A side brush on a robot vacuum sweeps dirt from the wall toward the middle. Design the hub that carries its three bristle tufts and turns them at 150 rpm. Rated torque is 0.045 N m, with peaks of 0.15 when a tuft catches on a cable or chair leg.

Heights are from the floor, on the brush's axis.
- Drive post: 4.2 mm square with 0.5 mm corners, its end at 7.6 mm, its root at 12.4. A 2.2 mm screw with a 4.2 mm head goes in from below.
- A felt washer lies above the hub, its underside at 12.3.
- The robot's bottom cover starts at 10 mm, with a 25 mm hole round the axis.
- Tufts: bundles 3 mm thick, stapled into drilled holes. They sweep the floor out to 83 mm.

Expect grit, hair and wet floors. 300,000 a year.

Tufts will catch on things, so the hub is moulded in TPU and its three sleeves can give way and spring back. The tufting machine drills the holes.

The body is 22 mm across, inside the cover's 25 mm hole, and stays 4 mm above the floor; the sleeves' ends come down to 1.8 mm. The sleeves start inside that hole but must come out under the cover, so they slope down at 15°. At the hole's edge their upper side is about 0.4 mm below the cover. The same slope aims the bristles at the floor 38 mm from the axis, and the rest of their length is pressed flat and sweeps.

Each bore is 2.9 mm for a 3 mm bundle and 10 mm deep, with about 1 mm of wall round it.

The socket is 4.3 mm square and 4.7 deep. The post's rounded corners leave 1.6 mm of flat on each side of a face's middle, so at peak the faces see up to 150 / (4 x 4.7 x 1.6²/3) = 9 MPa, which is to be tested. Below it, 1.5 mm of material takes the screw's head, which is sunk out of the dirt.

CAD program (FreeCAD, mm):

```python
"""Brush hub."""

import math

import FreeCAD as App
import Part
from FreeCAD import Vector

DRAFT = 0.6
SMALL_CLEAR = 2.5
SMALL_HEAD_ROOM = 4.9
BRUSH_SQUARE = 4.2
BRUSH_NECK_Z = 13.4
BRUSH_POST_Z = 7.6
BRUSH_HUB_D, TUFT_D, TUFT_Z, TUFT_SLOPE, TUFT_FROM, SLEEVE_END = 22, 3, 10.3, 15, 14, 24

X, Y, Z = Vector(1, 0, 0), Vector(0, 1, 0), Vector(0, 0, 1)


def slope(height, angle=DRAFT):
    return height * math.tan(math.radians(angle))


def rounded_square(centre, r, z):
    """A square wire at height z, its corner arcs centred at +-centre in x and y."""
    corners = [(centre, centre), (-centre, centre), (-centre, -centre), (centre, -centre)]
    arcs = [Part.makeCircle(r, Vector(x, y, z), Z, 90 * k, 90 * k + 90) for k, (x, y) in enumerate(corners)]
    edges = []
    for arc, following in zip(arcs, arcs[1:] + arcs[:1]):
        edges += [arc, Part.makeLine(arc.Vertexes[-1].Point, following.Vertexes[0].Point)]
    return Part.Wire(edges)


def swept(points, axis):
    """A section revolved about an axis through the origin."""
    section = Part.Face(Part.makePolygon(points + points[:1]))
    return section.revolve(Vector(0, 0, 0), axis, 360)


def placed(places, solid):
    return [solid.transformed(place.toMatrix()) for place in places]


def tuft_places():
    """Each tuft's x runs outward and down from the brush's axis."""
    tilt = App.Placement(Vector(0, 0, TUFT_Z), App.Rotation(Y, TUFT_SLOPE))
    return [App.Placement(Vector(0, 0, 0), App.Rotation(Z, 120 * k)) * tilt for k in range(3)]


r, top, square = BRUSH_HUB_D / 2, BRUSH_NECK_Z - 1.1, BRUSH_SQUARE / 2 + 0.05

profile = [(0, 4), (r - 3, 4), (r - 0.2, 5.5), (r, TUFT_Z - slope(r, TUFT_SLOPE)), (r - 0.2, top - 2), (r - 1.6, top - 2), (r - 1.8, 7.4), (5.2, 7.4), (5, top), (0, top)]
hub = swept([Vector(x, 0, z) for x, z in profile], Z)

sleeve = swept([
    Vector(r - 0.5, 0, 0),
    Vector(r - 0.5, 2.6, 0),
    Vector(SLEEVE_END, 2.6 - slope(SLEEVE_END - r + 0.5, 1), 0),
    Vector(SLEEVE_END, 0, 0),
], X)
hub = hub.multiFuse(placed(tuft_places(), sleeve)).removeSplitter()

bore = swept([
    Vector(TUFT_FROM - 0.85, 0, 0),
    Vector(TUFT_FROM, TUFT_D / 2 - 0.05, 0),
    Vector(SLEEVE_END, TUFT_D / 2 - 0.05, 0),
    Vector(SLEEVE_END, 0, 0),
], X)
for tuft_bore in placed(tuft_places(), bore):
    hub = hub.cut(tuft_bore)

socket = Part.makeLoft([
    rounded_square(square - 0.4, 0.4, top),
    rounded_square(square - 0.4, 0.4 - slope(top - BRUSH_POST_Z), BRUSH_POST_Z),
], True, True)
hub = hub.cut(socket)
hub = hub.cut(Part.makeCylinder(SMALL_CLEAR / 2, top))
hub = hub.cut(Part.makeCylinder(SMALL_HEAD_ROOM / 2, BRUSH_POST_Z - 1.5))

result = hub.removeSplitter()
Part.show(result)
```
